This is the last link of a 20 kg robot arm: it turns with the wrist and carries the gripper.

Requirements, with heights from the end that meets the wrist:
- It slides over a steel spigot 99.9 in diameter and 12 long, tapped for 16 radial M3 screws at 7.5 mm, with one 5 mm radial dowel at the same height. A 0.8 mm band covers the screws, flush at 112 diameter.
- Tool face at 44 mm, to ISO 9409-1-50-4-M6: 63 pilot, 31.5 recess, four M6 on a 50 circle, 6 mm dowel.
- Two M8 signal sockets with M10 × 1 rear threads, 7 mm long, on opposite sides. Their wires come up through the wrist's centre.
- Torque about the axis: 107 N m at peak.
- IP54. We need 120 a year.

Nearly every surface is round, so I turn it from 6061, then mill the flats and drill. Anodising protects it.

The 99.92 bore takes the spigot against a 4 mm ledge. Sixteen M3 screws at about 1.8 kN each hold by friction: 16 × 1.8 kN × 0.15 × 50 mm = 216 N m, twice the peak, if all their pull reaches the spigot. In a plain 100 bore it wouldn't: that is 0.1 mm wider than the spigot, and shrinking the 5.2 mm wall by 0.05 mm all round takes about 2π × 69 GPa × 0.05/52.6 × 5.2 mm × 12 mm = 26 kN of the 28.8 kN. What is left would hold only about 23 N m of the 107, and the rest would fall on the dowel, which should only set the angle. So the bore is 99.92, measured after anodising: closing 0.01 mm takes 5 kN, and the other 23.7 kN hold 178 N m. The bore keeps to ±0.01, and I ask the same of the spigot's designer: the play is then 0.04 mm at most, which takes 10.4 kN to close and leaves 18.4 kN, or 138 N m.

Behind the ledge a 92 mm room, 28 mm deep from the mouth, lets the wires bend to the sockets. Each socket sits on a flat 54 mm from the axis, which leaves an 8 mm wall for its 7 mm thread.

The web between room and tool face is closed. The M6 holes are blind and stop about 1 mm short of the room, so the face needs no seal. A bevel brings the outside from 112 down to 98 at the shoulder of the pilot.

CAD program (FreeCAD, mm):

```python
"""Tool flange. The face is ISO 9409-1-50-4-M6."""

import math

import FreeCAD as App
import Part
from FreeCAD import Vector

PITCH = {3: 0.5, 4: 0.7, 5: 0.8, 6: 1, 8: 1.25, 10: 1.5, 12: 1.75, 16: 2}
CLEAR = {3: 3.4, 4: 4.5, 5: 5.5, 6: 6.6, 8: 9, 10: 11, 12: 13.5}
SUNK_HEAD = 2.24  # ISO 10642, times the thread
SUNK_BELOW = 0.5  # countersunk heads lie this far under the surface
HAND = 121
GAP = 1  # between two links
BAND_T = 0.8
COLLAR_PIN_D = 5
SOCKET_UNDER = 0.08  # the socket is bored this much under the collar's size, +-0.01 after anodising, or closing the play eats the screws' pull


def radial_place(angle, r, z):
    """A place at radius r whose z axis points outward."""
    turn = App.Placement(Vector(0, 0, 0), App.Rotation(Vector(0, 0, 1), angle))
    return turn * App.Placement(Vector(r, 0, z), App.Rotation(Vector(0, 1, 0), 90))


class Collar:
    """A socket on a spigot.  A radial dowel clocks the two, and countersunk screws draw the socket's wall down on the spigot,
    so many that their friction alone should bear the joint's peak torque and tilt, given a close fit."""

    def __init__(self, d, bore, width, screw, count, rows, band=BAND_T):
        self.d = d
        self.bore = bore
        self.width = width
        self.screw = screw
        self.count = count
        self.rows = rows  # from the socket's mouth
        self.band = band  # depth of the seat for the band that hides the screws

    @property
    def seat(self):
        return self.d - 2 * self.band

    def radial(self, pitches, r, z):
        return radial_place(pitches * 360 / self.count, r, z)

    @property
    def spots(self):
        """Tops of the screw heads, from the socket's mouth."""
        return [self.radial(k + 0.5, self.seat / 2 - SUNK_BELOW, z) for z in self.rows for k in range(self.count)]

    @property
    def pin(self):
        """The dowel's hole, on the outside of the socket."""
        return self.radial(1, self.seat / 2, self.rows[0])


class Circlet:
    """A circle of screws."""

    def __init__(self, pcd, count, screw, start=0):
        self.pcd = pcd
        self.count = count
        self.screw = screw
        self.start = start

    @property
    def points(self):
        return [polar(self.pcd / 2, self.start + k * 360 / self.count) for k in range(self.count)]


def polar(r, degrees):
    return r * math.cos(math.radians(degrees)), r * math.sin(math.radians(degrees))


RIM = Collar(112, 100, 12, 3, 16, (7.5,))
SOCKET_LEDGE = 4
NECK_Z = -76
FLANGE_HEIGHT = HAND + NECK_Z - GAP
FLANGE_PILOT, FLANGE_PILOT_H, FLANGE_RECESS, FLANGE_RECESS_H, FLANGE_ROOM = 63, 6, 31.5, 6, 28
FLANGE_SCREWS, FLANGE_THREAD = Circlet(50, 4, 6, 45), 11
FLANGE_DOWEL, FLANGE_DOWEL_DEPTH, FLANGE_BEVEL_Z = Circlet(50, 1, 6), 6, 31
TOOL_SOCKET_Z, TOOL_SOCKET_FLAT, TOOL_SOCKET_THREAD = 22, 54, 10
TOOL_SOCKET_ANGLES = (90, 270)


def rod(d, z0, z1):
    """A cylinder along z."""
    return Part.makeCylinder(d / 2, abs(z1 - z0), Vector(0, 0, min(z0, z1)))


def placed(shape, places):
    return [shape.transformed(place.toMatrix()) for place in places]


def turned(profile):
    """A round piece, from its corners as (diameter, z)."""
    points = [Vector(d / 2, 0, z) for d, z in profile]
    face = Part.Face(Part.makePolygon(points + points[:1]))
    piece = face.revolve(Vector(0, 0, 0), Vector(0, 0, 1), 360)
    if piece.Volume < 0:
        piece.reverse()
    return piece


def sleeve(d, bore, z0, z1):
    return turned([(bore, z0), (d, z0), (d, z1), (bore, z1)])


def blind_thread(m, depth):
    """The room of a blind tapped hole under z = 0: the thread, and the drill's run-on."""
    core, floor = round(m - PITCH[m], 1), -depth - 3 * PITCH[m]
    return turned([(0, 0), (m, 0), (m, -depth), (core, -depth), (core, floor), (0, floor - 0.18 * core)])


def tapped(part, points, m, z, depth):
    """Blind tapped holes in the face at z."""
    cutter = blind_thread(m, depth)
    return part.cut([cutter.translated(Vector(x, y, z)) for x, y in points])


def reamed(part, points, d, z, depth):
    """Blind dowel holes.  The drill goes on 1 mm past the reamer."""
    cutter = turned([(0, 0), (d, 0), (d, -depth), (d - 0.2, -depth), (d - 0.2, -depth - 1), (0, -depth - 1 - 0.18 * d)])
    return part.cut([cutter.translated(Vector(x, y, z)) for x, y in points])


def countersink(m, depth):
    """The room of an ISO 10642 screw whose head's top lies on z = 0."""
    head, hole = SUNK_HEAD * m, CLEAR[m]
    return turned([(0, 1), (head + 2, 1), (hole, (hole - head) / 2), (hole, -depth), (0, -depth)])


def cut_socket(part, collar):
    """Bore, lead-in, band seat, countersinks and dowel hole of a socket that runs along +z from z = 0."""
    d = collar.bore - SOCKET_UNDER
    bore = turned([(0, 0), (d + 1, 0), (d, 0.5), (d, collar.width), (0, collar.width)])
    seat = sleeve(collar.d + 4, collar.seat, 0, collar.width)
    sink = countersink(collar.screw, (collar.d - collar.bore) / 2 + 1)
    pin = rod(COLLAR_PIN_D, 1, (collar.bore - collar.seat) / 2 - 1)
    part = part.cut(bore).cut(seat)
    part = part.cut(placed(sink, collar.spots))
    return part.cut(placed(pin, [collar.pin]))


FLANGE_ROOM_D = RIM.bore - 2 * SOCKET_LEDGE
FLANGE_OUTSIDE = [(FLANGE_PILOT - 1, FLANGE_HEIGHT), (FLANGE_PILOT, FLANGE_HEIGHT - 0.5), (FLANGE_PILOT, FLANGE_HEIGHT - FLANGE_PILOT_H),
                  (RIM.d - 14, FLANGE_HEIGHT - FLANGE_PILOT_H), (RIM.d, FLANGE_BEVEL_Z), (RIM.d, 0)]
FLANGE_BORE = [(FLANGE_RECESS + 1.2, FLANGE_HEIGHT), (FLANGE_RECESS, FLANGE_HEIGHT - 0.6), (FLANGE_RECESS, FLANGE_HEIGHT - FLANGE_RECESS_H)]
TOOL_SOCKETS = [radial_place(angle, TOOL_SOCKET_FLAT, TOOL_SOCKET_Z) for angle in TOOL_SOCKET_ANGLES]

room = [(FLANGE_ROOM_D, 0), (FLANGE_ROOM_D, FLANGE_ROOM), (0, FLANGE_ROOM), (0, FLANGE_HEIGHT - FLANGE_RECESS_H)]
flange = turned(FLANGE_OUTSIDE + room + FLANGE_BORE[::-1])
flange = cut_socket(flange, RIM)
flange = tapped(flange, FLANGE_SCREWS.points, FLANGE_SCREWS.screw, FLANGE_HEIGHT, FLANGE_THREAD)
flange = reamed(flange, FLANGE_DOWEL.points, FLANGE_DOWEL.screw, FLANGE_HEIGHT, FLANGE_DOWEL_DEPTH)
for y in (-60, TOOL_SOCKET_FLAT):
    z = RIM.width + 1
    flange = flange.cut(Part.makeBox(40, 60 - TOOL_SOCKET_FLAT, FLANGE_HEIGHT - z, Vector(-20, y, z)))
flange = flange.cut(placed(rod(TOOL_SOCKET_THREAD, 0, -10), TOOL_SOCKETS))

result = flange.removeSplitter()
Part.show(result)
```
